- **Job:** the moving frame of a powered drawer in a hotel robot. It carries a lift-out bin with 5 kg, a gear rack and a plastic front. Guests' hands reach it.
- **Datum:** underside of its floor, middle of the bay; the front is -y.
- **Slides:** faces at x = ±137.3; M4 threads 35 mm up, at y = -115, 0 and 115.
- **Bin:** 258 x 234 mm at its floor, centred on y = -21. It stands on a hollow foot ring, 252 x 228 mm and 4 mm high, with room inside for the heads of the rack's screws.
- **Rack:** under the floor at x = 70; M3 at y = -120, -20, 86, 125.
- **Lock:** a 10 mm square bolt enters the floor at (94, 122).
- **End switch:** an inductive sensor, fixed in the bay 5.5 mm under the shut drawer's floor at (106, -134). With the drawer 300 mm out, the floor's rear edge must have passed it.
- **Fronts:** they bear on y = -166. One kind has screws at (±130, 70) and (±122, 126), the other at (±122, 30) and (±130, 104), as x and height.
- **Load:** 250 N inwards anywhere on a front that reaches 225 mm up.
- **Number:** 3,000 a year, both kinds together.

One cradle serves both fronts: its front wall simply has all eight holes. It is an open box of 1.5 mm galvanised sheet, laser-cut, folded and powder coated.

The sides are 57 mm high, with a rolled hem where a hand might rub. Near the front they rise as gussets to 136 mm and meet ears folded back from the front wall. Two M4 screws join each ear, so no welding spoils the zinc. The wall is 144 mm high, with an 18 mm brow folded back along its top. Hands also reach the cut edges of gussets, ears and brow, which have no hem and could cut a finger if left sharp: they are rounded to 0.5 mm on both faces of the flat blank, before folding and coating. Only the gussets' holes for clinch nuts stay sharp, because the nuts need the metal at the rim to grip.

A push at mid-height, 90 mm up, bends the two sides behind the gussets: 22,500 N mm over 2 x 812 mm³ is 14 MPa. At the very top edge the front levers on the wall, and this push decides the steel. The push is 81 mm above the wall's top and the front's lower screws are 74 mm below it, so they pull with 250 x 81 / 74 = 274 N and the wall's top takes 524 N. If all of that comes in the middle, the brow with 30 mm of wall (133 mm³) sees 524 x 275 / 4 / 133 = 271 MPa. The wall's ends turn by 0.0063 rad, which puts about 280 MPa into the ears' bends. Common DX51D promises no yield strength and may give way at 140 MPa, half of that. So the sheet is galvanised HX340LAD, which yields at 340 MPa or more, 1.2 times what this push asks. It still folds to the hem's inner radius of 1.2 mm.

A tab 30 mm high stops the bin from sliding back. The bolt's opening is 16 x 11.2 mm.

The part in FreeCAD (millimetres):

```python
"""Cradle. Carries bin, rack and drawer front. The lock's bolt rises through its floor, whose rear edge the end switch feels. A brow and two screwed ears brace its front wall."""

import math
import FreeCAD as App
import Part
from FreeCAD import Vector

X, Y, Z = Vector(1, 0, 0), Vector(0, 1, 0), Vector(0, 0, 1)
SIDES = (1, -1)  # the robot's left, then its right


def pair(x, y):
    return [(side * x, y) for side in SIDES]


CLEAR = {3: 3.4, 4: 4.5, 5: 5.5, 6: 6.6}  # ISO 273, medium
CLINCH = {3: 4.2, 4: 5.4, 5: 6.4}  # mounting holes of self-clinching nuts
SHEET = 1.5  # galvanised HX340LAD
PROFILE = 20
UPRIGHT_X = 160
BAY_X = UPRIGHT_X - PROFILE / 2
SLIDE, SLIDE_H, SLIDE_SCREWS_Y = (12.7, 300, 35), 35, (-115, 0, 115)
CRADLE_X = BAY_X - SLIDE[0]
CRADLE_FRONT = -166
CRADLE_REAR = 142
CRADLE_SIDE, CRADLE_WALL, CRADLE_BROW, HEM, HEM_R = SLIDE_H + 22, 144, 18, 10, 1.2
GUSSET_H, GUSSET_Y, CRADLE_ROUND = 136, (-132, -75), 6  # where its slope begins and ends
FRONT_SCREWS = [pair(130, 70) + pair(122, 126), pair(122, 30) + pair(130, 104)]  # of the lower and the upper front, where their skins come near the cradle
CORNER_Y, CORNER_H, CORNER_GAP = -147, (86, 122), 0.2  # two screws in each ear
BIN = (258, 234)
BIN_Y = -21
BIN_STOP_Y, BIN_STOP_W, BIN_STOP_H = BIN_Y + BIN[1] / 2 + 4, 80, 30
RACK_SCREWS = [(0, y) for y in (-120, -20, 86, 125)]
PINION_X = 70
LOCK = (94, 122)
BOLT = 10
BOLT_PLAY = 0.6


def bores(starts, way, d, depth):
    """Round pins from each start along way, to be cut out."""
    return [Part.makeCylinder(d / 2, depth, Vector(*start), way) for start in starts]


def holes(spots, d, t):
    return bores([(x, y, 0) for x, y in spots], Z, d, t)


def outline(corners):
    """A flat face between corners, each given as a point and its rounding radius."""
    bends = []
    for i, (point, radius) in enumerate(corners):
        if not radius:
            bends.append((point, None, point))
            continue
        back = (corners[i - 1][0] - point).normalize()
        on = (corners[(i + 1) % len(corners)][0] - point).normalize()
        half = back.getAngle(on) / 2
        reach = radius / math.tan(half)
        middle = point + (back + on).normalize() * (radius / math.sin(half) - radius)
        bends.append((point + back * reach, middle, point + on * reach))
    edges = []
    for i, (start, middle, end) in enumerate(bends):
        if middle is not None:
            edges.append(Part.Arc(start, middle, end).toShape())
        edges.append(Part.LineSegment(end, bends[(i + 1) % len(bends)][0]).toShape())
    return Part.Face(Part.Wire(edges))


def slab(size, radius, height, at=(0, 0)):
    """A rounded rectangle, extruded upwards from z = 0."""
    corners = [(Vector(at[0] + i * size[0] / 2, at[1] + j * size[1] / 2, 0), radius) for i, j in ((-1, -1), (1, -1), (1, 1), (-1, 1))]
    return outline(corners).extrude(Z * height)


def folded(corners, t, across):
    """Bent sheet: its middle line runs through corners with square bends, and its width lies along across, half to each side."""
    ways = [(b - a).normalize() for a, b in zip(corners, corners[1:])]
    asides = [way.cross(across).normalize() * (t / 2) for way in ways]
    one, other = [(corners[0] + asides[0], 0)], [(corners[0] - asides[0], 0)]
    for corner, a, b, way in zip(corners[1:-1], asides, asides[1:], ways[1:]):
        inside = a.dot(way) > 0
        one.append((corner + a + b, t if inside else 2 * t))
        other.append((corner - a - b, 2 * t if inside else t))
    one.append((corners[-1] + asides[-1], 0))
    other.append((corners[-1] - asides[-1], 0))
    section = outline(one + other[::-1])
    section.translate(across * -0.5)
    return section.extrude(across)


def flange(out, reach, along, width, height, t):
    """A flange on a plate that lies on z = 0. Its outer face stands reach along out."""
    across = Vector(abs(out.y), abs(out.x), 0)
    middle = [(reach - 5 * t, t / 2), (reach - t / 2, t / 2), (reach - t / 2, height)]
    return folded([across * along + out * u + Z * v for u, v in middle], t, across * width)


def round_end(sheet, way, at, t):
    """Rounds the corners of the sheet's cut end that lies at a distance along way."""
    corners = [e for e in sheet.Edges if abs(e.CenterOfMass.dot(way) - at) < 0.01 and abs(e.Length - t) < 0.01]
    return sheet.makeFillet(CRADLE_ROUND, corners)


def around(spots, centres):
    return [(x + dx, y + dy) for x, y in centres for dx, dy in spots]


def cradle_side(side):
    """A side wall with a hem along its top, and the gusset that rises from it to the front wall's ear."""
    t, (slope_start, slope_end), front, rear = SHEET, GUSSET_Y, CRADLE_FRONT + 8, CRADLE_REAR - 4
    x, crest = CRADLE_X - t / 2, CRADLE_SIDE - HEM_R - t
    back = x - 2 * HEM_R - t
    wall = flange(X * side, CRADLE_X, (front + rear) / 2, rear - front, crest - 2 * t, t)

    def at(u, z):
        return Vector(side * u, rear, z)

    outer = [at(x + t / 2, crest - 3 * t), at(x + t / 2, crest), at(back - t / 2, crest), at(back - t / 2, CRADLE_SIDE - HEM)]
    inner = [at(back + t / 2, CRADLE_SIDE - HEM), at(back + t / 2, crest), at(x - t / 2, crest), at(x - t / 2, crest - 3 * t)]
    hem = Part.Face(Part.Wire([
        Part.LineSegment(outer[0], outer[1]).toShape(),
        Part.Arc(outer[1], at((x + back) / 2, CRADLE_SIDE), outer[2]).toShape(),
        Part.LineSegment(outer[2], outer[3]).toShape(),
        Part.LineSegment(outer[3], inner[0]).toShape(),
        Part.LineSegment(inner[0], inner[1]).toShape(),
        Part.Arc(inner[1], at((x + back) / 2, CRADLE_SIDE - t), inner[2]).toShape(),
        Part.LineSegment(inner[2], inner[3]).toShape(),
        Part.LineSegment(inner[3], outer[0]).toShape(),
    ])).extrude(Y * -(rear - slope_end - 3 * t))

    plane_x = side * x - t / 2
    gusset = outline([
        (Vector(plane_x, front, crest - 2 * t), 0),
        (Vector(plane_x, slope_end, crest - 2 * t), 0),
        (Vector(plane_x, slope_start, GUSSET_H), CRADLE_ROUND),
        (Vector(plane_x, front, GUSSET_H), CRADLE_ROUND),
    ]).extrude(X * t)

    screws = bores([(side * CRADLE_X, y, SLIDE_H) for y in SLIDE_SCREWS_Y], X * -side, CLEAR[4], t)
    screws += bores([(side * CRADLE_X, CORNER_Y, h) for h in CORNER_H], X * -side, CLINCH[4], t)
    return wall.multiFuse([hem, gusset]).removeSplitter().cut(screws)


t, low, ear_end = SHEET, CRADLE_SIDE + 1, CORNER_Y + 10
ear, wall, brow = CRADLE_X + CORNER_GAP + t / 2, CRADLE_FRONT + t / 2, CRADLE_WALL - t / 2

# The cut edges of gussets, ears and brow are drawn sharp; they are rounded to 0.5 on the flat blank
front_wall = flange(Y * -1, -CRADLE_FRONT, 0, 2 * CRADLE_X - 13, GUSSET_H, t)
brow_end = CRADLE_FRONT + CRADLE_BROW
upper_wall = folded([Vector(0, wall, low), Vector(0, wall, brow), Vector(0, brow_end, brow)], t, X * (2 * CRADLE_X - 6))
upper_wall = round_end(upper_wall, Y, brow_end, t)
half = [(ear, ear_end), (ear, wall)]
ears = folded([Vector(x, y, (low + GUSSET_H) / 2) for x, y in half + [(-x, y) for x, y in reversed(half)]], t, Z * (GUSSET_H - low))
ears = round_end(ears, Y, ear_end, t)
floor = slab((2 * CRADLE_X - 8, CRADLE_REAR - CRADLE_FRONT - 4), 2, t, (0, (CRADLE_REAR + CRADLE_FRONT + 4) / 2))
cradle = front_wall.multiFuse([upper_wall, ears, floor] + [cradle_side(side) for side in SIDES]).removeSplitter()

notch_x, notch_y = BIN_STOP_W / 2 + 2 * t, BIN_STOP_Y - 4
cradle = cradle.cut(Part.makeBox(2 * notch_x, CRADLE_REAR - notch_y, t, Vector(-notch_x, notch_y, 0)))
bin_stop = round_end(flange(Y, BIN_STOP_Y, 0, BIN_STOP_W, BIN_STOP_H, t), Z, BIN_STOP_H, t)
cradle = cradle.fuse(bin_stop).removeSplitter()

cuts = []
for side in SIDES:
    cuts += bores([(side * (ear - t / 2), CORNER_Y, h) for h in CORNER_H], X * side, CLEAR[5], t)
cuts += bores([(x, CRADLE_FRONT, z) for spots in FRONT_SCREWS for x, z in spots], Y, CLEAR[5], t)
cuts.append(slab((BOLT + 6, BOLT + 2 * BOLT_PLAY), 1, t, LOCK))
cuts += holes(around(RACK_SCREWS, [(PINION_X, 0)]), CLEAR[3], t)

result = cradle.cut(cuts).removeSplitter()
Part.show(result)
```
